The moving finger of a prosthetic hook needs a pin to swing on, through 41°. Heights are from the pocket floor of the aluminium hook box.

- Below the floor: a reamed 5 mm hole, 8.2 mm deep and open at the bottom.
- The finger's hub: 11 mm high, reamed 5 mm, standing about 0.3 mm off the floor.
- Above the hub: free space to the underside of a flat cover at 20.8 mm. The cover is 1.9 mm thick, with a 4.3 mm hole on the axis.

The finger must not climb the pin. With the cover off, the fitter should be able to lift the pin out by hand. A link pulls sideways on the hub with up to 250 N, 6.3 mm above the floor. The top end stays visible. Order 50 a year.

The cover can do the holding, so the pin needs no thread, clip or press fit. I turn it from 42CrMo4, blacken it and oil it, since its end shows and damp reaches it; without oil the black layer hardly keeps rust off.

The lower part is 4.97 mm in diameter and slides into both 5 mm holes. Above the hub it steps up to 7.5 mm. That shoulder stands 0.3 mm over the finger and keeps it down. The thick part fills the height to 0.1 mm below the cover, so the cover in turn keeps the pin in. A 4 mm tip passes through the cover's hole and ends flush with the outside.

I count on the box alone for support: 250 N × 6.3 mm = 1,575 N mm. On 4.97 mm that is 131 MPa, well within this steel. The bottom end stops 1 mm short of the box's outside and is chamfered for entry. Pin and finger can sink 0.6 mm, until the hub rests on the pocket floor and the shoulder on the hub. An end only 0.5 mm short would then stand 0.1 mm proud; this one stays at least 0.4 mm inside.

The part in build123d (millimetres):

```python
"""Finger pivot. It stands upright, with z = 0 at half the box's height, 6.3 mm above the pocket floor."""

from build123d import *

END_PLAY = 0.1
BOX_HALF = 14.5
LID_T = 1.9
FINGER_HUB_Z = (-6, 5)
PIVOT_D = 5


def outline(points):
    """A sketch through (x, y) corners; a third number rounds that corner."""
    with BuildSketch() as sketch:
        Polygon(*[p[:2] for p in points], align=None)
        for x, y, radius in (p for p in points if len(p) > 2):
            fillet(sketch.vertices().sort_by_distance((x, y, 0))[0], radius)
    return sketch.sketch


def turned(outside, inside=None, plane=Plane.XY, mode=Mode.ADD):
    """Revolves (diameter, z) corners, both lists rising in z, about the plane's normal."""
    inside = inside or [(0, outside[0][1]), (0, outside[-1][1])]
    corners = dict.fromkeys((p[0] / 2, *p[1:]) for p in [*outside, *reversed(inside)])
    revolve(plane * (Plane.XZ * outline(list(corners))), Axis(plane.origin, plane.z_dir), mode=mode)


PIVOT_TIP = 4
PIVOT_PIN_D, PIVOT_SHOULDER, PIVOT_TOP = PIVOT_D - 0.03, FINGER_HUB_Z[1] + 0.3, BOX_HALF + LID_T
# The foot ends 1 mm inside the box, since pin and finger can sink 0.6
FINGER_PIN = [(PIVOT_PIN_D - 0.8, 1 - BOX_HALF), (PIVOT_PIN_D, 1.4 - BOX_HALF), (PIVOT_PIN_D, PIVOT_SHOULDER), (7.5, PIVOT_SHOULDER), (7.5, BOX_HALF - END_PLAY),
              (PIVOT_TIP, BOX_HALF - END_PLAY), (PIVOT_TIP, PIVOT_TOP - 0.3), (PIVOT_TIP - 0.6, PIVOT_TOP)]

with BuildPart() as pin:
    turned(FINGER_PIN)

result = pin.part
```
